Detection path of a laser fluorescence reader; 300 pieces a year.
- Job: let only light from the lit spot on the sample reach the detector, and hold lens and detector apart.
- Datum: the flat rear face of the detector's lens. The lens is 20 mm in diameter, 5.3 thick, focal length 30, glass of index 1.52, and receives a parallel beam 17 wide.
- The lit line on the sample is 1.4 mm long. The objective ahead has a focal length of 40.
- Lens, this part and the detector's 20 mm nose lie in one bore of 20.1 mm. The detector butts against the part and is locked by a screw from the side.
- Load: light hand pressure along the bore.
- Inner surfaces must not reflect.

Stray light is blocked best where the image is sharp. Behind the flat face the rays near the axis focus at 30 - 5.3 / 1.52 = 26.5 mm. But a ray 8.5 mm off the axis leaves the flat face 7.9 mm off it, at 18.4 degrees, and crosses the axis at 7.9 / tan 18.4 = 23.7 mm. Between the two, near 24 mm, the whole beam is narrowest. I make a cup 27 mm long with its open end on the lens and a 1 mm wall at 23.5 to 24.5 mm; behind the wall is a recess 17 mm wide and 2.5 mm deep.

The lit line appears there 1.4 x 30 / 40 = 1.05 mm long. The lens blurs it by at most 0.4 mm to each side, so a 2.5 mm hole leaves 1.25 - 0.53 - 0.4 = 0.3 mm at each end for alignment.

A plain end wall at 26 to 27 mm, round the focus of the rays near the axis, with a 2 mm hole would suit only a sharp image. At its rear the outer ray is (27 - 23.7) x tan 18.4 = 1.1 mm off the axis, outside the hole's radius of 1 mm. It would clip light even from the middle of the line, and more from its ends.

The cup is 20 mm outside and 17 mm inside, so it clears the beam and still has a 1.5 mm rim to press on the lens. It is turned from aluminium bar from both ends and anodised black. The same piece sets the detector's distance, which saves a spacer.

CAD program (build123d, mm):

```python
"""Field stop."""

from build123d import *

CUT = Mode.SUBTRACT
APERTURE = 17
LENS_D = 20
FIELD_STOP_L = 27
FIELD_WALL = 1
FIELD_Z = 23.5  # the whole beam is narrowest within the wall that starts here
FIELD_D = 2.5


def rod(d, z0, z1, places=((0, 0),), mode=Mode.ADD):
    with Locations(*places), Locations((0, 0, (z0 + z1) / 2)):
        Cylinder(d / 2, z1 - z0, mode=mode)


with BuildPart() as stop:
    rod(LENS_D, 0, FIELD_STOP_L)
    rod(APERTURE, 0, FIELD_Z, mode=CUT)
    rod(APERTURE, FIELD_Z + FIELD_WALL, FIELD_STOP_L, mode=CUT)  # recess toward the detector
    rod(FIELD_D, 0, FIELD_STOP_L, mode=CUT)

result = stop.part
```
